A bench pump's frame needs a hood that keeps splashes off its motor and circuit board and comes off for service. The frame is a box 99.2 mm wide, 150 mm deep and 102.6 mm high, closed at front and rear but open on top. The upper corners of its front and rear are rounded to 1.2 mm. Its two sides have 2.3 mm holes for tapping screws. Measured from the middle of the depth and from the frame's underside, they are at −58 and 10, −58 and 80, −25 and 86, 48 and 86, and 60 and 42 mm. The frame stands on feet 8 mm high. A glued clip on the roof holds two light hoses; there is no other load. The yearly number is 120.

Front and rear are already closed, so a roof with two sides is enough. It is a U of 1.2 mm DC01 with two bends, laser cut and painted white.

Outside it measures 102 × 152 × 104 mm. Inside it is 99.6 mm wide, which leaves 0.2 mm to the frame on each side, so it slides on from above without force. It overhangs front and rear by 1 mm, which covers the frame's edges and sheds drips. The sides end level with the frame's underside, so the feet keep them 8 mm clear of a wet bench.

Five 3.4 mm holes in each side match the frame's and leave room for the bends' tolerance.

The part in build123d (millimetres):

```python
"""Seed cover, drawn upside down: the roof's outside is z = 0, and the frame's underside is at z = 104."""

from types import SimpleNamespace as Sizes
from build123d import *

CLEAR = {3: 3.4, 4: 4.5, 5: 5.5, 6: 6.6}  # ISO 273 clearance holes
CASE_T = 1.2
SEED = Sizes(name="Seed", size=(102, 152, 104), radius=1.2, feet=(15, 8), lip=96, screws=[(-58, 10), (-58, 80), (-25, 86), (48, 86), (60, 42)], places=[(77, 302)])
LOW, HANG = (Align.CENTER, Align.CENTER, Align.MIN), (Align.CENTER, Align.CENTER, Align.MAX)
PX = (1, 0, 0)
MX = (-1, 0, 0)
PY = (0, 1, 0)
PZ = (0, 0, 1)


def facing(point, way, across=None):
    """A place at the point, with its z along way and its x along across."""
    return Location(Plane(origin=point, z_dir=way, x_dir=across))


def drill(d, depth, way, points, lead=0):
    """Holes in the face that looks along way; lead is a chamfer at their mouths."""
    with Locations(*[facing(p, way) for p in points]):
        Cylinder(d / 2, depth, align=HANG, mode=Mode.SUBTRACT)
        if lead:
            Cone(d / 2, d / 2 + lead, lead, align=HANG, mode=Mode.SUBTRACT)


def folded(width, depth, t, radius, flanges):
    """A sheet tray on z = 0. flanges: {way: (height, span, corner radius)}; a flange widens to its span above the bend."""
    bend = radius + t
    half = [size / 2 - bend * (way in flanges) for size, way in ((width, PX), (depth, PY))]
    with BuildPart() as tray:
        Box(2 * half[0], 2 * half[1], t, align=LOW)
        for way, (height, span, corner) in flanges.items():
            out, run = half if way[0] else half[::-1]
            with BuildSketch(Plane(origin=(0, 0, 0), x_dir=way, z_dir=Vector(way).cross(Vector(PZ)))):
                with Locations((out, bend)):
                    Circle(bend)
                    Circle(radius, mode=Mode.SUBTRACT)
                    Rectangle(bend, bend, align=(Align.MIN, Align.MAX), mode=Mode.INTERSECT)
            extrude(amount=run, both=True)
            with BuildSketch(Plane(origin=Vector(way) * (out + radius), x_dir=Vector(PZ).cross(Vector(way)), z_dir=way)) as wall:
                with Locations((0, bend)):
                    Rectangle(span or 2 * run, height - bend, align=(Align.CENTER, Align.MIN))
                if corner:
                    fillet(wall.vertices().group_by(Axis.Y)[-1], corner)
            extrude(amount=t)
    return tray.part


m = SEED

width, depth, height = m.size
with BuildPart() as cover:
    add(folded(width, depth, CASE_T, m.radius, {PX: (height, 0, 1), MX: (height, 0, 1)}))
    for way in (PX, MX):
        drill(CLEAR[3], CASE_T, way, [(way[0] * width / 2, y, height - z) for y, z in m.screws])

result = cover.part
```
